Please design the board that serves as both top and bottom of a table cabinet for watches. We need 4,000 a year, two for each cabinet.

Measure from its outer face and the middle of its length. The cabinet is 400 mm wide, 195 mm deep and 322 mm high over its shell. At each end stands a 15 mm side wall. The outer 5 mm of that wall ends in a 45 degree mitre at the cabinet's corner; its inner 10 mm ends square, 5 mm from your outer face. Linings 291.4 mm high stand between top and bottom.

A 12 mm back panel sits flush with the rear, its edge 5.3 mm from your outer face. Its two 25 mm wood screws, 2.5 mm thick, enter 110 mm either side of the middle, 10 mm from your outer face.

As the bottom, it carries 10.4 kg on feet 368 mm apart. The outside shows, in a heated room, and must take a high polish.

The polish decides the material: MDF has no grain to show through lacquer. The linings leave 15.3 mm for each board, so I use 15 mm sheet, cut on a router. Even with the whole 102 N at mid-span, bending is 102 x 368/4 over the rebated section's 7,000 mm³, or 1.3 MPa.

Each end is rebated 15 mm in from the end, leaving a lip 5 mm thick with a 45 degree tip. The side's square end seats in the rebate, which sets the corner for gluing, and the outer faces show only the mitre's line.

The rear rebate is 12 mm long and leaves the same 5 mm lip, so the back lies flush. Its screws reach 13 mm into the board; the 1.8 mm pilots are 16 mm deep, so they don't bottom.

The outer edges are rounded to 1.5 mm, because lacquer thins on a sharp edge. Top and bottom are one piece, turned over.

The part in CadQuery (millimetres):

```python
"""Long panel."""

import cadquery as cq

WIDTH = 400
DEPTH = 195
BOARD_T, LIP, EASE = 15, 5, 1.5  # corners are rebated mitres with a lip
PILOT_D = 1.8
PILOT_DEPTH = 16
BACK_T = 12
BACK_SCREW_IN = (LIP + BOARD_T) / 2
BACK_SCREW_X = 110
UP = (True, True, False)
length = WIDTH
shoulder = BOARD_T
screw_x = BACK_SCREW_X

panel = (
    cq.Workplane("XY", origin=(0, DEPTH / 2, 0))
    .box(length, DEPTH, BOARD_T, centered=UP)
    .faces("<Z")
    .edges()
    .fillet(EASE)
)

# rebated mitres
end = length / 2
mitre = (
    cq.Workplane("XZ")
    .polyline([(end, 0), (end, BOARD_T), (end - shoulder, BOARD_T), (end - shoulder, LIP), (end - LIP, LIP)])
    .close()
    .extrude(DEPTH, both=True)
)
panel = panel.cut(mitre).cut(mitre.mirror("YZ"))

# rebate for the back
rebate = cq.Workplane("XY", origin=(0, DEPTH - BACK_T / 2, LIP)).box(length, BACK_T, BOARD_T, centered=UP)
panel = panel.cut(rebate)

pilots = (
    cq.Workplane("XZ", origin=(0, DEPTH - BACK_T, BACK_SCREW_IN))
    .pushPoints([(s * screw_x, 0) for s in (-1, 1)])
    .circle(PILOT_D / 2)
    .extrude(PILOT_DEPTH)
)
panel = panel.cut(pilots)

result = panel
```
